Inside the base of a benchtop instrument, a small fan pulls fresh air over a heat sink and blows it out behind. Your part stops the warm air from coming round again. 150 a year.

Measure from the machine's centre line and the bench. The space is a channel 516 mm wide, floor at z = 22, lower corners of 63 mm radius, closed above by a deck at z = 84. The fan is 50 mm square, 15 mm deep, centred at x = -184, z = 50. It comes up from below with the heat sink, after your part is fixed to the deck. The sink's end lies 1 mm in front of your part and may reach 85 °C. There is free space behind.

Leads must cross under the deck: a 2 mm probe lead at x = -184, two 2 mm leads near x = -140, and two thin switch leads near x = 205. Pressure difference is only the fan's.

With nothing to carry and a long curved edge to seal, foam suits better than sheet metal. Squeezed a little, it takes up small errors in tray and deck. For that, its edge along floor and corners is drawn 1 mm larger than the channel. With the channel's exact outline nothing would squeeze it, and a channel 0.5 mm too large would open about 270 mm² there; with the extra 1 mm, the foam is still squeezed by 0.5 mm in such a channel. It is 8 mm thick, so it stands by itself once glued to the deck, and must be a grade that bears 85 °C.

A laser cuts the whole shape from flat sheet without a die.

The fan's opening is 50 mm wide and runs from z = 75 down through the lower edge, because the fan arrives from below. This leaves a gap of up to 3 mm under the fan, a small leak that I accept.

The leads pass through notches in the top edge: two of 16 x 10 mm at x = -140 and 205, and one 8 mm wide and 4.5 mm deep for the probe. The last is shallow because it lies over the fan; 4.5 mm of foam remains between them. Round their thin leads the three notches would leave about 330 mm² open, more than twice the gap under the fan, and warm air would come round through them. The two large ones are therefore plugged from behind with pieces of the same foam, 17 x 11 x 8 mm, once the leads lie in them; the probe's notch still leaks through about 30 mm². The laser cuts the plugs from the waste of the fan's opening. They are loose pieces, so the model shows the notches open.

The model, in build123d:

```python
"""Baffle. Closes the base round the sink's fan, which so draws fresh air from the front and blows warm air out behind.

x is measured from the machine's centre line, z from the bench, and y runs back from the machine's front face.
"""

import math
from build123d import *

PX = (1, 0, 0)
NY = (0, -1, 0)
SIDES = (-1, 1)
HALF = 260
SHEET = 2
BASE_Z, DECK_Z, DECK_T, TRAY_R = 20, 90, 6, 65
UNDER_DECK = DECK_Z - DECK_T
BAFFLE_Y, BAFFLE_NOTCHES, BAFFLE_NOTCH = (167, 175), (-140, 205), (16, 10)  # parts the heat sink's fresh air from its warm air; x, and width and depth, of the notches for leads
CYCLER_X = -184
SINK_FAN_Z, SINK_FAN_SIDE = 50, 50
SQUEEZE = 1  # the foam is drawn at its free size, so much larger than the channel along floor and corners


def middle(span):
    return (span[0] + span[1]) / 2


CUT = Mode.SUBTRACT


def front(y):
    """The sketch plane at y, in which x is x and y is the height; it looks forward."""
    return Plane((0, y, 0), PX, NY)


def patch(us, vs, radius=0.0, mode=Mode.ADD):
    """A rectangle in the open sketch, from its two spans."""
    with Locations((middle(us), middle(vs))):
        if radius:
            RectangleRounded(abs(us[1] - us[0]), abs(vs[1] - vs[0]), radius, mode=mode)
        else:
            Rectangle(abs(us[1] - us[0]), abs(vs[1] - vs[0]), mode=mode)


def about(centre, size):
    return centre - size / 2, centre + size / 2


def arch(half, z0, top, radius, mode=Mode.ADD):
    """The case's section in the open sketch: square below, with two round shoulders. Upside down if top lies under z0."""
    way = math.copysign(1, top - z0)
    patch((-half, half), (z0, top - way * radius), mode=mode)
    patch((radius - half, half - radius), (z0, top), mode=mode)
    with BuildSketch(mode=Mode.PRIVATE) as shoulders:
        with Locations(*[(s * (half - radius), top - way * radius) for s in SIDES]):
            Circle(radius)
        patch((-half, half), (z0, top), mode=Mode.INTERSECT)
    add(shoulders.sketch, mode=mode)


with BuildPart() as baffle:
    with BuildSketch(front(BAFFLE_Y[1])):
        arch(HALF - SHEET + SQUEEZE, DECK_Z, BASE_Z + SHEET - SQUEEZE, TRAY_R - SHEET + SQUEEZE)
        patch((-HALF, HALF), (UNDER_DECK, DECK_Z), mode=CUT)
        patch(about(CYCLER_X, SINK_FAN_SIDE), (0, SINK_FAN_Z + SINK_FAN_SIDE / 2), mode=CUT)
        for x in BAFFLE_NOTCHES:  # closed round the leads with loose plugs of the same foam, 17 x 11 x 8, which are not drawn
            patch(about(x, BAFFLE_NOTCH[0]), about(UNDER_DECK, 2 * BAFFLE_NOTCH[1]), 3, CUT)
        patch(about(CYCLER_X, 8), about(UNDER_DECK, 9), 2, CUT)  # the probe's lead
    extrude(amount=BAFFLE_Y[1] - BAFFLE_Y[0])

result = baffle.part
```
